Between the elbow housing of a robot and its forearm's reducer stands a hollow carrier that passes up to 4,400 N m of tilting and 2,000 N m of twist, and encloses grease. From the housing's face, which has a 150 mm seat 6 mm deep and twelve M8 threads on a 204 mm circle, the rear of the reducer's 222 mm flange must lie at 72 mm; its 188 mm body reaches back to 31 mm and a narrower tail to 17, and a 129 mm gear on that tail must pass into the housing as it is fitted. Twelve long screws run from that flange to the housing, a cover ring with a 224 mm spigot 12 mm long closes the front at 119 mm, grease must be drained, and a 6 mm gauge pin entering from the side at 97 mm, midway between two screws, finds the joint's zero; 300 a year.

All the seats share one axis, so I turn the collar from heavy tube. Aluminium 6061-T6 keeps weight off the elbow.

The outside is 240 mm. A 150 mm spigot centres it on the housing. The 188 mm bore centres the reducer, whose flange rests on a ledge at 72 mm, with a small recess there for an O-ring. The bore's floor lies at 14 mm, 3 mm behind the reducer's tail. Beyond it a 134 mm opening lets the 129 mm gear through.

The long screws pass through the wall and clamp reducer, collar and housing together, so the collar needs no threads for them. Tilting adds at most 2 × 4,400 / (12 × 0.102) = 7.2 kN to one screw. Their 9 mm holes leave 3.5 mm to the bore, and 1.4 mm to the O-ring's recess.

In front, a 224 mm recess takes the cover ring, which three M5 set screws hold. A radial M10 port drains the grease, and a 6 mm hole takes a zeroing pin.

The part in CadQuery (millimetres):

```python
"""Collar. Z runs along its axis toward the forearm; the housing's face lies at z = 313."""

import math
import cadquery as cq

FIT = 0.06  # play of a spigot in its seat, taken off the spigot
TAP_DRILL = {3: 2.5, 4: 3.3, 5: 4.2, 6: 5, 8: 6.8, 10: 8.5, 12: 10.2, 16: 14, 24: 21}
CLEARANCE = {3: 3.4, 4: 4.5, 5: 5.5, 6: 6.6, 8: 9, 10: 11, 12: 13.5, 16: 17.5, 20: 22}
GAUGE_HOLE = (6, 10)  # one on each side of every joint: with the axis at zero, the two pins of the zeroing gauge enter both


def polar(r, angle, centre=(0, 0)):
    return centre[0] + r * math.cos(math.radians(angle)), centre[1] + r * math.sin(math.radians(angle))


def ring_of(r, count, first=0, centre=(0, 0)):
    return [polar(r, first + 360 * k / count, centre) for k in range(count)]


# hollow cycloidal reducer 1100 Nm, tilting moment 4400 Nm, ratio 55 (TwinSpin TS 220 H class)
J4_REDUCER_BODY = 188
J4_REDUCER_FLANGE = 222
J4_REDUCER_BACK = 55
J4_CASE_AT = ring_of(102, 12, 15)
COLLAR_FACE = 313
J4_FACE = 440  # output face of the J4 reducer
COLLAR_D = 240
COLLAR_SPIGOT = 150
COLLAR_BORE = 134
COLLAR_END = 432
J4_LEDGE = J4_FACE - J4_REDUCER_BACK
FAR_SIDE = 270  # degrees round the collar's axis


def radial_hole(angle, z, d, depth):
    """A cutter that enters the collar's outside at that angle and height, toward the axis."""
    plane = cq.Plane(origin=(*polar(COLLAR_D / 2 + 1, angle), z), xDir=(0, 0, 1), normal=(*polar(1, angle), 0))
    return cq.Workplane(plane).circle(d / 2).extrude(-(depth + 1))


def tapped(angle, z, m, thread, through):
    return radial_hole(angle, z, m, thread).union(radial_hole(angle, z, TAP_DRILL[m], through))


def broken(profile, edge=0.5):
    """The profile of a turned piece, from its bore's lower end outward and up, with every square outside edge chamfered."""
    out = []
    for a, b, c in zip(profile[-1:] + profile[:-1], profile, profile[1:] + profile[:1]):
        u, v = cq.Vector((b[0] - a[0]) / 2, b[1] - a[1]), cq.Vector((c[0] - b[0]) / 2, c[1] - b[1])
        size = min(edge, u.Length / 3, v.Length / 3)
        u, v = u.normalized(), v.normalized()
        square = b[0] > 0 and u.cross(v).z > 0.999
        out += [(b[0] - 2 * size * u.x, b[1] - size * u.y), (b[0] + 2 * size * v.x, b[1] + size * v.y)] if square else [b]
    return out


COLLAR_PROFILE = broken([(COLLAR_BORE, COLLAR_FACE - 5), (COLLAR_SPIGOT - FIT, COLLAR_FACE - 5), (COLLAR_SPIGOT - FIT, COLLAR_FACE), (COLLAR_D, COLLAR_FACE), (COLLAR_D, COLLAR_END), (J4_REDUCER_FLANGE + 2, COLLAR_END),
                         (J4_REDUCER_FLANGE + 2, J4_LEDGE), (J4_REDUCER_BODY + 4.2, J4_LEDGE), (J4_REDUCER_BODY + 4.2, J4_LEDGE - 1.14), (J4_REDUCER_BODY, J4_LEDGE - 1.14), (J4_REDUCER_BODY, COLLAR_FACE + 14), (COLLAR_BORE, COLLAR_FACE + 14)], 1)
COLLAR_HOLES = (
    cq.Workplane("XY", origin=(0, 0, COLLAR_FACE - 1))
    .pushPoints(J4_CASE_AT)
    .circle(CLEARANCE[8] / 2)
    .extrude(J4_LEDGE - COLLAR_FACE + 2)
)
COLLAR_LOCKS = [tapped(a, COLLAR_END - 6, 5, 11, through=14) for a in (-90, 30, 150)]  # set screws hold the ring
J4_PORT = tapped(FAR_SIDE - 30, COLLAR_FACE + 23, 10, 13, through=(COLLAR_D - J4_REDUCER_BODY) // 2 + 3)  # outlet; the inlet is the plug in the elbow housing
COLLAR_GAUGE = radial_hole(FAR_SIDE, COLLAR_END - 22, *GAUGE_HOLE)

collar = (
    cq.Workplane("XZ")
    .polyline([(d / 2, z) for d, z in COLLAR_PROFILE])
    .close()
    .revolve(360, (0, 0, 0), (0, 1, 0))
    .cut(COLLAR_HOLES)
    .cut(J4_PORT)
    .cut(COLLAR_GAUGE)
)
for lock in COLLAR_LOCKS:
    collar = collar.cut(lock)

result = collar
```
